- Hinged plate that a roller presses down, so that two rubber feet lift the rear of a wheeled machine off its castors.
- Datum: hinge axis; x toward the feet, y sideways, z up.
- Hinge bar: 20 mm square, 88 mm long, centred on the axis; the plate joins its underside at z −10.
- Feet: M10 studs at (273, ±145), sole diameter 30.
- Roller: diameter 25, length 97, on the plate's top. It travels from x 255 (released) to x 230 (locked).
- Return spring: outside diameter 15, hooks round a 4 mm square bar, 36 mm long sideways, that is welded under the plate at (277, 0).
- The plate passes through side windows from x 249 to 297, at y ±93 to ±97.
- Column bolts at x 65 and 175, y ±35, are tightened from below through 22 mm holes.
- Load: up to 400 N on either foot. Lift is only 2 mm, so it must be stiff.
- 120 a year, near a wet-mopped floor.

With only 2 mm of lift, bending decides the thickness. I use a flat 8 mm plate of S355, laser-cut, with its two M10 holes tapped.

Each foot stands on an arm about 42 mm wide. At the arm's root, 86 mm from the foot, 400 N gives 34 N m on 451 mm³, or 76 MPa. The foot yields about 0.3 mm beyond the roller's end. With both feet loaded, the plate also bends between the roller's ends, and in its narrow part, as the locked roller stands 43 mm short of the feet; each adds about 0.25 mm at the feet. That makes 0.8 mm and leaves about 1.2 mm of the lift. The arms are about 38 mm wide where they pass the 48 mm windows.

Between hinge and roller the plate narrows to 44 mm, so all four column bolts stay reachable from below. It widens to 88 mm at the hinge bar, for a full-length weld. An 18 mm hole passes the spring.

Zinc plating follows welding. The plate is 320 mm across, too big to tumble, so its edges are broken by hand.

CAD program (build123d, mm):

```python
"""Rear foot plate."""

from build123d import *

Z = Vector(0, 0, 1)
ADD = Mode.ADD
CUT = Mode.SUBTRACT
SIDES = (-1, 1)  # toward -y and +y
SPINE_T = 4
LOCK_PIVOT = (115, 72)
FRONT_PIVOT = -505
LEVER_Y = 49
LOCK_TAB = 36
FORK_HALF = LEVER_Y - 0.75
FOOT_HINGES = (-120, -380)
KNUCKLE = 20
FOOT_PLATE_T = 8
FLOOR_FEET = ((153, 145), (-600, 63))
FLOOR_FOOT_D = 30
FOOT_BEAM = 40
SPRING_HOLE = 18


def at(point, way=Z, x=None):
    """A place whose z points along way."""
    return Location(Plane(point, x_dir=x, z_dir=way))


def figure(*corners):
    """A polygon; a corner's third number rounds it, or chamfers it if negative."""
    with BuildSketch() as sketch:
        Polygon(*[c[:2] for c in corners], align=None)
        for x, y, size in (c for c in corners if len(c) > 2 and c[2]):
            corner = sketch.vertices().sort_by_distance((x, y, 0))[0]
            fillet(corner, size) if size > 0 else chamfer(corner, -size)
    return sketch.sketch


def upward(sketch, z0, z1, mode=ADD):
    """Extrudes an x-y sketch."""
    extrude(Plane.XY.offset(z0) * sketch, abs(z1 - z0), dir=Z * (z1 - z0), mode=mode)


def drill(points, way, d, depth, mode=CUT):
    with Locations(*[at(p, way) for p in points]):
        Cylinder(d / 2, depth, align=(Align.CENTER, Align.CENTER, Align.MIN), mode=mode)


def on_z(points, z):
    return [(x, y, z) for x, y in points]


KNUCKLE_HALF = FORK_HALF - SPINE_T - 0.4
PLATE_TOP, PLATE_UNDER = -KNUCKLE / 2, -KNUCKLE / 2 - FOOT_PLATE_T
SPRING_X = [x + LOCK_TAB + 1.5 * SPINE_T for x in (LOCK_PIVOT[0], FRONT_PIVOT)]


def from_hinge(k, x):
    return abs(x - FOOT_HINGES[k])


def floor_feet(k):
    return [(from_hinge(k, FLOOR_FEET[k][0]), s * FLOOR_FEET[k][1]) for s in SIDES]


def foot_plate(k, *half):
    """About its hinge, x toward its feet."""
    half = [(-KNUCKLE, KNUCKLE_HALF, 4), (KNUCKLE, KNUCKLE_HALF, 10), *half]
    upward(figure(*[(c[0], -c[1], *c[2:]) for c in half], *reversed(half)), PLATE_UNDER, PLATE_TOP)
    drill([(from_hinge(k, SPRING_X[k]), 0, PLATE_TOP)], -Z, SPRING_HOLE, FOOT_PLATE_T)
    drill(on_z(floor_feet(k), PLATE_TOP), -Z, 10, FOOT_PLATE_T)


(x, y), beam, r = floor_feet(0)[1], FOOT_BEAM / 2, FLOOR_FOOT_D / 2
with BuildPart() as part:
    foot_plate(0, (45, 22, 20), (x - 85, 22, 20), (x - 52, LEVER_Y, 10), (x - beam, LEVER_Y + 10, 15), (x - r, y + r, 12), (x + r, y + r, 12), (x + beam + 3, LEVER_Y, 30))

result = part.part
```
